We need the lower half of a 10 kV phase winding, to be cast in resin. The phase has 1040 turns on its middle setting, and five settings 26 turns apart. Both halves have equal turns and three taps each. Current is 10.5 A, 14.7 A at peaks; a fault brings 175 A for 2 s. Impulses of 75 kV arrive at the bottom, the line end.

From the coil's centre, combs give four slots 46.5 high, the first 8 down, with teeth of 6 between them. The bed is an oval of radius 155 about centres 60 in front and behind. Keep turns inside radius 176.

Brass sockets 4.5 wide and 5 deep take the ends. The line terminal's is 248 in front, 146 down. The taps' are 255 in front and 25 right, at heights 37.5, -12.5 and -62.5; most turns go to the highest. Wind clockwise from the line end, seen from there. 900 a year.

The top setting needs 1040 + 52 = 1092 turns, so this half has 546. I wind them from one enamelled copper strip, 3.15 x 1.5, at 10.5 / 4.7 = 2.2 A/mm², or 37 in the fault.

Four sections share the voltage. At 13 turns a layer, three have 11 layers and the one at the line end has 9: 42 x 13 = 546. The line section's fewer layers leave room for 0.7 of insulation between them instead of 0.25, where impulses strike first. All build up to 20.2 or 20.3, inside the 21 between the bed and radius 176.

Each section starts at the bore and ends outside, and its odd number of layers puts that end on the face toward the next section. The strip then crosses the 6 mm gap to the next bore.

The end and two taps leave the last section's face two layers apart, which is 26 turns. There the strip is folded out double and sleeved in glass, 5.5 across. These tails leave the pack 14 apart and run on to their sockets, so the only brazed joints are in the brass, away from the pack.

The model, in FreeCAD:

```python
"""Lower HV winding."""

import FreeCAD as App
import Part
from FreeCAD import Vector
from math import atan2, degrees, sqrt

TAP_TURNS = 26
HV_STRIP = (3.15, 1.5)
OVAL = 60
BOSS_Y = 270
SECTION_GAP, BREAK_GAP, SECTION_IN, SECTION_OUT = 6, 16, 155, 175.5
SECTION_H = 46.5  # a layer is a helix, one strip higher than its turns: 14 x 3.27, and 0.7 of play
LAYER_TURNS, ENAMEL = 13, 0.12
SECTIONS = [(11, 0.25), (11, 0.25), (11, 0.25), (9, 0.7)]  # from the break to the line end: layers, and the DMD between them
SECTION_Z = [BREAK_GAP / 2 + k * (SECTION_H + SECTION_GAP) for k in range(len(SECTIONS))]
LAYER_T = HV_STRIP[1] + ENAMEL
TAIL_D = 5.5
TAIL_BARE_D = 4.4
TAIL_BEND = 4
LEAD_SOCKET = 5
TAIL_PITCH, TERMINAL_RUN_Y, TAP_RUN_Y = 14, 243.5, 247  # the tails' spacing, and where they run in the boss
TERMINAL_Z, TERMINAL_CONE = 146, (51, 49, 12)  # foot, top, height
TAP_PITCH, TAP_CONE = 50, (31, 24, 16)
TAPS = [((-1) ** (k + 1) * TAP_PITCH / 2, (2.5 - k) * TAP_PITCH / 2) for k in range(6)]  # the left column taps the upper half winding
PROUD = 1  # inserts stand out of the resin
TERMINAL_Y, TAP_Y = BOSS_Y + TERMINAL_CONE[2] + PROUD, BOSS_Y + TAP_CONE[2] + PROUD
TERMINAL_INSERT, TAP_INSERT = (10, 22, 35, 22), (8, 16, 32, 15)  # thread, diameter, length, thread depth
Y_WAY = Vector(0, 1, 0)
Z_WAY = Vector(0, 0, 1)


def oval(r):
    """A coil's outline"""
    right_low, right_high = Vector(r, -OVAL, 0), Vector(r, OVAL, 0)
    left_low, left_high = Vector(-r, -OVAL, 0), Vector(-r, OVAL, 0)
    return Part.Face(Part.Wire([
        Part.LineSegment(right_low, right_high).toShape(),
        Part.Arc(right_high, Vector(0, OVAL + r, 0), left_high).toShape(),
        Part.LineSegment(left_high, left_low).toShape(),
        Part.Arc(left_low, Vector(0, -OVAL - r, 0), right_low).toShape(),
    ]))


FIRST_LAYER_R, LAST_LAYER_R = SECTION_IN + LAYER_T / 2, SECTION_OUT - LAYER_T / 2
TAP_STEP_R = TAP_TURNS // LAYER_TURNS * (LAYER_T + SECTIONS[0][1])
TAP_EXITS = [(TAPS[2][0] + (k - 1) * TAIL_PITCH, LAST_LAYER_R - k * TAP_STEP_R) for k in range(3)]  # x, radius
LINE_EXIT = (TAPS[2][0], FIRST_LAYER_R)


def hv_sections():
    """In each gap the strip crosses from the outside of one section to the bore of the next"""
    t, middle = HV_STRIP[1] / 2, SECTION_GAP / 2
    first, last = -OVAL - FIRST_LAYER_R, -OVAL - LAST_LAYER_R
    edges = [[(first + s * t, -SECTION_GAP), (first + s * t, s * t - middle), (last + s * t, s * t - middle), (last + s * t, 0)][::s] for s in (1, -1)]
    height = Z_WAY * SECTION_H
    section = oval(SECTION_OUT).extrude(height).cut(oval(SECTION_IN).extrude(height))
    parts = [section.translated(Vector(0, 0, z)) for z in SECTION_Z]
    for z in SECTION_Z[1:]:
        points = [Vector(-HV_STRIP[0] / 2, y, z + dz) for y, dz in edges[0] + edges[1]]
        crossing = Part.Face(Part.makePolygon(points + points[:1]))
        parts.append(crossing.extrude(Vector(HV_STRIP[0], 0, 0)))
    return parts[0].multiFuse(parts[1:])


def tail_path(points):
    """A line through the points, its square corners rounded to TAIL_BEND"""
    edges, start = [], points[0]
    for before, corner, after in zip(points, points[1:], points[2:]):
        a, b = (before - corner).normalize(), (after - corner).normalize()
        bend_start, bend_end = corner + a * TAIL_BEND, corner + b * TAIL_BEND
        bend_middle = corner + (a + b) * (TAIL_BEND * (1 - sqrt(0.5)))
        edges.append(Part.LineSegment(start, bend_start).toShape())
        edges.append(Part.Arc(bend_start, bend_middle, bend_end).toShape())
        start = bend_end
    edges.append(Part.LineSegment(start, points[-1]).toShape())
    return Part.Wire(edges)


def tail(x, r, face_z, way, run_y, back):
    """It leaves a section's face along way, at (x, radius r), and runs clear of the layers to an insert's back. The doubled strip is drawn round"""
    y, z = -OVAL - sqrt(r * r - x * x), face_z + way * BREAK_GAP / 2
    start = Vector(x, y, z)
    path = tail_path([start, Vector(x, -run_y, z), Vector(back.x, -run_y, back.z), back])
    profile = Part.Wire([Part.Circle(start, Y_WAY, TAIL_D / 2).toShape()])
    lead = path.makePipeShell([profile], True, False)

    width, thickness = HV_STRIP
    strip = Part.makeBox(width, thickness, BREAK_GAP / 2, Vector(-width / 2, -thickness / 2, -BREAK_GAP / 4))
    strip.rotate(Vector(0, 0, 0), Z_WAY, degrees(atan2(x, -y - OVAL)))
    strip.translate(Vector(x, y, (face_z + z) / 2))

    bare_end = Part.makeCylinder(TAIL_BARE_D / 2, LEAD_SOCKET, back, Vector(0, -1, 0))
    return lead.multiFuse([strip, bare_end])


def hv_half(taps):
    """Half a winding with its break at z = 0; taps (x, z) take its end and its two steps"""
    tails = [tail(*LINE_EXIT, SECTION_Z[-1] + SECTION_H, 1, TERMINAL_RUN_Y, Vector(0, TERMINAL_INSERT[2] - TERMINAL_Y, TERMINAL_Z))]
    for place, (x, z) in zip(TAP_EXITS, taps):
        tails.append(tail(*place, SECTION_Z[0], -1, TAP_RUN_Y, Vector(x, TAP_INSERT[2] - TAP_Y, z)))
    return hv_sections().multiFuse(tails).removeSplitter()


def make_lower_hv_winding():
    """It is fitted turned over."""
    return hv_half(TAPS[::2][::-1])


result = make_lower_hv_winding()
Part.show(result)
```
